A flame sensor sits in a narrow case on the front of a water cannon's housing. The case is split upright; this is its far half.
- Datum: x forward from the housing, y up, z = 0 at the split. This half lies at z below 0.
- The near half's rim runs through (0, 23), (5, 23), (42.5, 138) and (0, 148.5), with the front corner rounded 18.
- Three 2.2 x 9.5 tapping screws enter from this side at (7, 52), (7.5, 90) and (7.5, 139).
- Two M3 screws come from the housing at y 72 and 108, on the split, into loose nuts. A 3 mm lead passes at y 131.
- The sensor board, 30 x 22 x 1.6, lies half in each part, its front centred on (16, 127) and looking 40° below level.
- It may see only a thin upright strip, from straight down to 30° above level, as far as the cannon's barrel tilts.
- Flame-retardant; the closed case is at most 40 wide.

I mould it in flame-retardant ABS with 2 mm walls, and make every feature open toward the split or straight out through the side. Then the mould needs no slides. The half is 17.5 deep with 0.6° of draft, so the closed case is 35 wide.

The blocks round the nuts are thicker than the walls. Their 2.5 mm core holes stop 12 from the split, which leaves 5.5 of solid plastic under the outer side, and that will sink where it shows. Before the mould is cut, the core holes must run on to 15.5 from the split. The plastic beside them is still about 3.5 thick, so a faint mark may stay.

The strip of view comes from the split itself. The front edge is cut back by 1 along its length, which makes a 2 mm slit with the other half. The slit ends at y 137, 10 above the board's centre and 17 ahead of it, so the board sees up to 30° above level. A rib 9 ahead of the board stops 0.9 short of the split and forms a second slit that trims stray light.

The board slides into a 1.9 mm groove and is trapped when the case closes, so it needs no screws. Pockets 5.7 wide hold half of each M3 nut and keep it from turning. The holes for screws and lead are half-rounds on the split.

The tapping screws sink into wells that end 2 from the split, so short screws reach the near half. The outer edges along the front and top are rounded 7.

The model, in FreeCAD:

```python
"""Far half of the flame sensor's case. It is built on +z, and mirrored at the end to its own side of the split, -z."""

import math
import FreeCAD as App
import Part
from FreeCAD import Vector

FAN_W = 35
FAN_WALL = 2
FAN_DRAFT = 0.6
FAN_OUTLINE = [(0, 23), (5, 23), (42.5, 138), (0, 148.5)]
FAN_NOSE_R, FAN_EDGE_R = 18, 7
SLIT_W, FAN_SLIT = 2, [(2.8, 27), (10, 27), (44, 127), (44, 137), (26, 137), (31, 119)]
FAN_NUT_ZS, FAN_CABLE_Z, FAN_SCREWS = (72, 108), 131, [(7, 52), (7.5, 90), (7.5, 139)]
FAN_BOARD_AT, FAN_LOOK = (16, 127), 40
IR_BOARD = (30, 22)
PCB_T = 1.6
CLEAR = {3: 3.4, 4: 4.5, 6: 6.6}
ORIGIN, X, Z = Vector(0, 0, 0), Vector(1, 0, 0), Vector(0, 0, 1)


def inset_corner(before, corner, after, distance):
    """The corner of a counterclockwise figure, after both its sides move inwards by the distance."""
    a = (corner - before).normalize()
    b = (after - corner).normalize()
    n1, n2 = Vector(-a.y, a.x, 0), Vector(-b.y, b.x, 0)
    return corner + (n1 + n2) * (distance / (1 + n1.dot(n2)))


def tapered(points, start, end, taper):
    """A prism on the counterclockwise figure at the height start, narrowing towards the height end."""
    points = [Vector(p[0], p[1], 0) for p in points]
    distance = abs(end - start) * math.tan(math.radians(taper))
    narrow = [inset_corner(points[i - 1], p, points[(i + 1) % len(points)], distance)
              for i, p in enumerate(points)]
    wires = []
    for figure, z in ((points, start), (narrow, end)):
        figure = [p + Z * z for p in figure]
        wires.append(Part.makePolygon(figure + figure[:1]))
    return Part.makeLoft(wires, True, True)


def fan_tub(inset):
    height = FAN_W / 2 - inset
    nose_r, edge_r = FAN_NOSE_R - inset, FAN_EDGE_R - inset
    draft = math.radians(FAN_DRAFT)

    # section of the rounded rim, from the nose's axis outwards
    rho = nose_r - (edge_r + (height - edge_r) * math.sin(draft)) / math.cos(draft)
    centre = Vector(rho, 0, height - edge_r)
    low, middle, high = [centre + Vector(math.cos(a), 0, math.sin(a)) * edge_r
                         for a in (draft, (draft + math.pi / 2) / 2, math.pi / 2)]
    foot, top = Vector(nose_r, 0, 0), Vector(0, 0, height)
    section = Part.Face(Part.Wire([
        Part.LineSegment(ORIGIN, foot).toShape(),
        Part.LineSegment(foot, low).toShape(),
        Part.Arc(low, middle, high).toShape(),
        Part.LineSegment(high, top).toShape(),
        Part.LineSegment(top, ORIGIN).toShape(),
    ]))

    # the rim goes around the nose and on along both sides
    before, tip, after = [Vector(x, y, 0) for x, y in FAN_OUTLINE[1:]]
    side = tip - before
    turn = math.degrees(side.getAngle(after - tip))
    reach = 150
    down = Vector(0, -reach, 0)
    back = App.Rotation(Z, turn).multVec(Vector(0, reach, 0))
    nose = section.revolve(ORIGIN, Z, turn)
    lower = section.extrude(down)
    upper = section.rotated(ORIGIN, Z, turn).extrude(back)
    core = Part.Face(Part.makePolygon([ORIGIN, back, back + down, down, ORIGIN])).extrude(top)
    body = nose.multiFuse([lower, upper, core]).removeSplitter()
    place = App.Placement(inset_corner(before, tip, after, FAN_NOSE_R),
                          App.Rotation(Z, math.degrees(math.atan2(-side.x, side.y))))
    body = body.transformed(place.toMatrix())

    # straight back and foot
    x, y = FAN_OUTLINE[0][0] + inset, FAN_OUTLINE[0][1] + inset
    block = tapered([(x, y), (200, y), (200, 300), (x, 300)], 0, height + 1, FAN_DRAFT)
    return body.common(block).removeSplitter()


FAN_BOARD = App.Placement(Vector(*FAN_BOARD_AT, 0), App.Rotation(Z, -FAN_LOOK))


def rectangle(place, x, length, width):
    """Corners of a rectangle centred on x along the place's own x axis."""
    return [place.multVec(Vector(x + i * length / 2, j * width / 2, 0))
            for i, j in ((-1, -1), (1, -1), (1, 1), (-1, 1))]


def standing(figure, top):
    """A rib of that figure, from the half's side wall down to the height top."""
    return tapered(figure, FAN_W / 2 - 1, top, FAN_DRAFT)


def fan_outside():
    # screw wells
    wells = []
    for x, y in FAN_SCREWS:
        wells.append(Part.makeCone(1.2, 1.25, FAN_WALL, Vector(x, y, 0)))
        wells.append(Part.makeCone(2.3, 2.5, FAN_W / 2, Vector(x, y, FAN_WALL)))
    body = fan_tub(0)
    for well in wells:
        body = body.cut(well)
    return body


def fan_room():  # board seat, inner slit
    """All that the half's inside leaves free."""
    ribs, hollows = [], []
    ribs.append(standing(rectangle(FAN_BOARD, -PCB_T / 2, PCB_T + 3.4, IR_BOARD[1] + 3.4), IR_BOARD[0] / 2 - 2))
    length, width = PCB_T + 0.3, IR_BOARD[1] + 0.4
    board = Part.makeBox(length, width, IR_BOARD[0] / 2 + 0.2, Vector(-PCB_T / 2 - length / 2, -width / 2, 0))
    hollows.append(board.transformed(FAN_BOARD.toMatrix()))
    ribs.append(standing(rectangle(FAN_BOARD, 9, 1.6, 18), 0.9))
    for x, y in FAN_SCREWS:
        ribs.append(Part.makeCone(3.6, 3.8, FAN_W / 2, Vector(x, y, 0)))
    for y in FAN_NUT_ZS:
        cage = rectangle(App.Placement(Vector(0, y, 0), App.Rotation()), 3.6, 5.6, 9)
        ribs.append(standing(cage, 0))
        hollows.append(Part.makeBox(2.6, 5.7, 3.4, Vector(FAN_WALL, y - 5.7 / 2, 0)))
        hollows.append(Part.makeCone(1.25, 1.1, 12, Vector(FAN_WALL + 1.3, y, 0)))
    for y, d, length in [(y, CLEAR[3], 8) for y in FAN_NUT_ZS] + [(FAN_CABLE_Z, 5, 3)]:
        hollows.append(Part.makeCylinder(d / 2, length, Vector(0, y, 0), X))
    hollows.append(tapered(FAN_SLIT, 0, SLIT_W / 2, 2))

    body = fan_tub(FAN_WALL)
    for rib in ribs:
        body = body.cut(rib)
    return body.multiFuse(hollows).removeSplitter()


def fan_half():
    return fan_outside().cut(fan_room()).removeSplitter()


def make_far_fan_half():
    return fan_half().mirror(ORIGIN, Z)


result = make_far_fan_half()
Part.show(result)
```
